Design the sliding jaw of a gripper; two face each other, so 120 a year. Datum: the slot's floor and the gripper's centre, jaw closed. It opens 12.7 mm outward.

The slot, in an aluminium head, is 21 mm wide and 42.5 mm deep and ends 73.5 mm out. Side channels widen it to 32 mm from 0 to 6.5 mm and from 26.5 to 33 mm up. A fixed cover fills it above 26.5 mm for the first 20 mm.

An 8 x 20 mm cross pin, 8 mm out and 14 mm up, drives the jaw. It is pushed by a 10 mm thick cam that reaches 29 mm out. A fixed 14 mm sleeve crosses the slot 36.5 mm out and 16.5 mm up.

The finger has a groove 12 mm wide and 3.3 mm deep, with a 0.5 mm chamfer at its mouth, and M8 screws 45.5 and 64 mm out. It must clear the head.

The bar pushes outward with 710 N, 111 mm up and 24 mm to one side of the slot's middle. If the slide that carries the gripper stalls, the bar pushes one jaw across the slot with 640 N at the same height. Expect scale.

The bar's force acts 97 mm above the pin, a moment of 69 N m. With the jaw nearly open about 60 mm of guide is left, so each end carries 1.15 kN. The 24 mm to the side add 17 N m, or 0.28 kN on the ribs' sides at each end. A stall twists the jaw with 71 N m. Across the ribs' 32 mm that is 2.2 kN a side. The openings for the cam and the sleeve cut the neck away up to 44 mm out, so with the jaw open only 17 mm of the rib in the head is stiffly backed. If that takes it all, its root bends with about 120 MPa, which case-hardening steel bears easily. These loads call for hard sliding faces: 16MnCr5, milled, case hardened and ground.

The lower ribs run the full length and carry these moments, with 0.1 mm of play. Their inner ends, which lift, are crowned so that they don't dig into the aluminium. The upper ribs stand 0.2 mm clear above and below, so only one pair bears. The neck is 19.6 mm wide, which keeps the root radii off the slot's edges.

A fork 10.4 mm wide lets the cam in, and the pin floats in 8.03 mm bores through both cheeks. The inner end is cut down to 26 mm to pass under the cover. A 15 mm wide slot clears the sleeve over the whole travel.

The top is 44 mm up, 1.5 mm above the head, with an 11.85 mm tenon for the finger.

The outer end has two 8 mm holes, 7.5 and 21 mm up. The upper one passes under the drilling of the outer M8 thread with 2.8 mm of wall. At 26.5 mm up the two would run 2.7 mm into each other, which would leave sharp edges in the quench and let scale into the thread.

CAD program (CadQuery, mm):

```python
"""Master jaw."""

from math import radians, tan
import cadquery as cq

SIDES = (-1, 1)
PITCH, TAP_DRILL = 1.25, 6.8  # of M8
DRILL_POINT = 140
TAP_RUN_OUT = 1.6  # pitches drilled past a blind thread
LEAD_IN = 0.5
JAW_STROKE = 12.7
HEAD_L = 147
SLOT_FLOOR, NECK_W, RIB_W, RIB_H = 11.5, 21, 32, 6.5
RIB_Z = (0, 26.5)  # undersides of the ribs, from the slot's floor
GUIDE_PLAY, FLANK_PLAY = 0.1, 0.4  # of the faces that bear, and of those that stand clear
MOUNT_X = 36.5
MOUNT_Z = 28
SLEEVE_D = 14
PIN, PIN_PLAY = (8, 20), 0.03  # the drive pin floats in its jaw, between the slot's walls
PIN_X, PIN_Z = 8, 14  # in the closed jaw
JAW_X, JAW_H = (0.5, HEAD_L / 2), 44
JAW_NECK_W = 19.6  # the ribs' root radii stay clear of the slot's edges
RIB_RAMP_L, RIB_RAMP_SLOPE, RIB_BLEND_R = 3, tan(radians(10)), 20  # crowned inner end of the lower ribs, which carry the fingers' moment
TENON_W, TENON_PLAY, TENON_H, TENON_X = 12, 0.15, 3, (32, JAW_X[1])  # keys the finger
JAW_STEP_X, JAW_STEP_Z = 21, 26  # the fork passes under the slot cover
CAM_T = 10
FORK_W, FORK_END = CAM_T + FLANK_PLAY, 30.5
JAW_SLOT_W = SLEEVE_D + 1
FINGER_SCREW_X = (45.5, 64)
ROOT_R = 0.5  # against cracks in the quench
THREAD_D, THREAD_DEPTH = 8, 16
END_HOLE_D, END_HOLE_DEPTH = 8, 14
END_HOLE_Z = (7.5, 21)  # the upper one passes under the outer thread's drilling


def point_length(d):
    return d / 2 / tan(radians(DRILL_POINT / 2))


def drilling(d, depth):
    """A pointed drilling that hangs from the origin."""
    profile = [(0, 0), (d / 2, 0), (d / 2, -depth), (0, -depth - point_length(d))]
    return cq.Workplane("XZ").polyline(profile).close().revolve(360, (0, 0, 0), (0, 1, 0)).val()


JAW_RIB_W = RIB_W - GUIDE_PLAY
LOW_RIB_TOP = RIB_H - GUIDE_PLAY
HIGH_RIB_Z = (RIB_Z[1] + FLANK_PLAY / 2, RIB_Z[1] + RIB_H - FLANK_PLAY / 2)
LOW_RIB = [(JAW_X[0], 0), (JAW_X[1], 0), (JAW_X[1], LOW_RIB_TOP), (JAW_X[0] + RIB_RAMP_L, LOW_RIB_TOP), (JAW_X[0], LOW_RIB_TOP - RIB_RAMP_L * RIB_RAMP_SLOPE)]


def jaw_bar(x, width, z):
    bar = cq.Workplane("XY").box(x[1] - x[0], width, z[1] - z[0], centered=(True, True, False))
    return bar.translate((sum(x) / 2, 0, z[0]))


low_ribs = (
    cq.Workplane("XZ")
    .polyline(LOW_RIB)
    .close()
    .extrude(JAW_RIB_W / 2, both=True)
    .edges(cq.selectors.NearestToPointSelector((JAW_X[0] + RIB_RAMP_L, 0, LOW_RIB_TOP)))
    .fillet(RIB_BLEND_R)
)
part = (
    jaw_bar(JAW_X, JAW_NECK_W, (0, JAW_H))
    .union(jaw_bar(JAW_X, JAW_RIB_W, HIGH_RIB_Z))
    .union(low_ribs)
    .edges("not |Z")
    .filter(lambda e: abs(abs(e.Center().y) - JAW_NECK_W / 2) < 0.01 and 1 < e.Center().z < JAW_H - 1)
    .fillet(ROOT_R)
)

step = jaw_bar((-JAW_STEP_X, JAW_STEP_X), 2 * RIB_W, (JAW_STEP_Z, JAW_STEP_Z + JAW_H)).edges("|Y").fillet(ROOT_R)
part = part.cut(step)
part = (
    part.edges("|Z")
    .filter(lambda e: e.Center().x < JAW_STEP_X + ROOT_R and abs(e.Center().y) > NECK_W / 2)
    .add(part.faces("<Z").edges("<X"))
    .chamfer(LEAD_IN)
)

part = (
    part.union(jaw_bar(TENON_X, TENON_W - TENON_PLAY, (JAW_H, JAW_H + TENON_H)))
    .faces(">Z")
    .edges("|X")
    .chamfer(LEAD_IN)
)
part = part.edges(
    cq.selectors.BoxSelector(
        (TENON_X[0] - 1, -TENON_W / 2, JAW_H - 0.01),
        (TENON_X[1] - 1, TENON_W / 2, JAW_H + 0.01),
    )
).fillet(ROOT_R)

fork = jaw_bar((-FORK_END, FORK_END), FORK_W, (0, JAW_H)).edges("|Z").fillet(ROOT_R)
sleeve_slot = (  # clears the mounting sleeve
    cq.Workplane("XZ")
    .center(MOUNT_X - JAW_STROKE / 2, MOUNT_Z - SLOT_FLOOR)
    .slot2D(JAW_STROKE + JAW_SLOT_W, JAW_SLOT_W)
    .extrude(RIB_W, both=True)
)
part = part.cut(fork).cut(sleeve_slot)

bore_d = PIN[0] + PIN_PLAY
for s in SIDES:
    flank = cq.Workplane(cq.Plane((PIN_X, s * JAW_NECK_W / 2, PIN_Z), (1, 0, 0), (0, s, 0)))
    part = part.copyWorkplane(flank).cskHole(bore_d, bore_d + 2 * LEAD_IN, 90, JAW_NECK_W / 2)

tenon_top = cq.Workplane("XY", origin=(0, 0, JAW_H + TENON_H))
screws = [(x, 0) for x in FINGER_SCREW_X]
tap_drilling = drilling(TAP_DRILL, THREAD_DEPTH + TAP_RUN_OUT * PITCH)
part = part.copyWorkplane(tenon_top).pushPoints(screws).cutEach(lambda loc: tap_drilling.moved(loc), True)
part = part.copyWorkplane(tenon_top).pushPoints(screws).hole(THREAD_D, THREAD_DEPTH)

end_drilling = drilling(END_HOLE_D, END_HOLE_DEPTH)
part = (
    part.copyWorkplane(cq.Workplane("YZ", origin=(JAW_X[1], 0, 0)))
    .pushPoints([(0, z) for z in END_HOLE_Z])
    .cutEach(lambda loc: end_drilling.moved(loc), True)
)

result = part
```
